A steel latch blade at the front of a power supply needs a grip for the thumb. The blade is 1.0 mm thick and 10 wide, and reaches 13.2 mm into the grip from its rear edge; 9 mm in, barbs stand out 0.2 mm from each of its edges, tapering towards the tip. The thumb pushes square to the blade's flat: 21 N brings the latch to its stop, and the grip must bear 60 N. The thumb must not slip back onto the steel. On the side away from the thumb, a mains connector is pushed in past the grip from the front, with its flank 2.9 mm from the blade's middle plane. The grip must go on by hand, stay on, and be flame-retardant. Yearly need: 200,000.

Pressing on without a fastener asks for a slot that the barbs can enter but not leave. Its mouth is 10.6 x 1.12 mm; over 9 mm it narrows to 10.05 x 0.93, which grips the blade's thickness. There it opens into a pocket cored from the back, and the 10.4 mm wide barbs catch on the shoulder.

The tab is PC-ABS V0, injection moulded, with a side core for the slot and 1 degree of draft. It is 19 x 18 mm and 3.6 thick, so its back clears the connector by 1.1 mm. A slope 3 mm long and 1.4 deep at the front of the back leads the connector past.

On the thumb's side are 49 dimples, 0.4 mm deep, for grip. A push of 60 N spread over their 13 mm puts 37 N ahead of the slot's end, 4 mm out on average, which bends the tab there with 148 N mm. The walls beside the pocket, each 2 mm wide and 3.6 high, have a section modulus of 2 x 2 x 3.6² / 6 = 8.6 mm³ between them, so they see 17 MPa; PC-ABS yields at about 50. A lobe rising 2.2 mm near the rear edge keeps the thumb off the steel. Its two flat sides stand along the mould's draw and would scuff on the way out if they were straight, so each leans in by 1 degree. Over 2.2 mm that takes 0.04 mm off each side, and the lobe narrows from 1.2 mm at its foot to 1.12 at its top.

CAD program (CadQuery, mm):

```python
"""Thumb tab. The slot's mouth is at the origin; the thumb presses on the -y face."""

import cadquery as cq

PLAY = 0.1
LATCH_T = 1.0
BLADE_W = 10.0
SLOT_L = 9.0
BARB = 0.2
TAB_L = 19.0
TAB_W = 18.0
TAB_T = 3.6
TAB_LOBE = (1.2, 2.2)
TAB_LEAD = (3.0, 1.4)  # a slope on the tab's back leads the mains plug past it
DIMPLE_D, DIMPLE_PITCH, DIMPLES = 1.0, 2.0, (7, 7)
DRAFT = 1.0


def blade_slot():
    """The thumb tab's slot. Its mouth clears the barbs; it narrows to grip the latch's blade."""
    return (
        cq.Workplane("YZ")
        .rect(LATCH_T + 0.12, BLADE_W + 2 * (BARB + PLAY))
        .workplane(offset=-SLOT_L)
        .rect(LATCH_T - 0.07, BLADE_W + 0.05)
        .loft()
    )


def barb_pocket():
    """It cores out the thumb tab's back beyond the slot."""
    length = TAB_L - SLOT_L - TAB_LEAD[0]
    outline = cq.Sketch().rect(length, TAB_W - 4).vertices().fillet(1)
    return (
        cq.Workplane("XZ", origin=(PLAY - SLOT_L - length / 2, TAB_T / 2, 0))
        .placeSketch(outline)
        .extrude((TAB_T + LATCH_T) / 2 + PLAY, taper=DRAFT)
    )


tab = (
    cq.Workplane("XZ", origin=(-TAB_L / 2, 0, 0))
    .placeSketch(cq.Sketch().rect(TAB_L, TAB_W).vertices().fillet(1.5))
    .extrude(TAB_T / 2, both=True, taper=DRAFT)
    .faces("<Y or >Y")
    .edges()
    .fillet(1)
)

lobe = (  # the lobe keeps the thumb off the steel
    cq.Workplane("YZ", origin=(-1, 0, 0))
    .moveTo(-TAB_T / 2, 2 - TAB_W / 2)
    .threePointArc((-TAB_T / 2 - TAB_LOBE[1], 0), (-TAB_T / 2, TAB_W / 2 - 2))
    .close()
    .extrude(TAB_W, both=True)
    .intersect(  # its two flat sides have draft
        cq.Workplane("XZ", origin=(-1 - TAB_LOBE[0] / 2, -TAB_T / 2, 0))
        .rect(TAB_LOBE[0], TAB_W)
        .extrude(2 * TAB_LOBE[1], taper=DRAFT)
    )
)

dimples = (
    cq.Workplane("XZ", origin=(-TAB_L / 2 - 1, -TAB_T / 2, 0))
    .rarray(DIMPLE_PITCH, DIMPLE_PITCH, *DIMPLES)
    .circle(DIMPLE_D / 2)
    .extrude(-0.4, taper=10)
)

lead = (
    cq.Workplane("XY", origin=(-TAB_L, TAB_T / 2, 0))
    .polyline([(0, 0), (0, -TAB_LEAD[1]), (TAB_LEAD[0], 0)])
    .close()
    .extrude(TAB_W, both=True)
)

result = tab.union(lobe).cut(dimples).cut(lead).cut(blade_slot()).cut(barb_pocket())
```
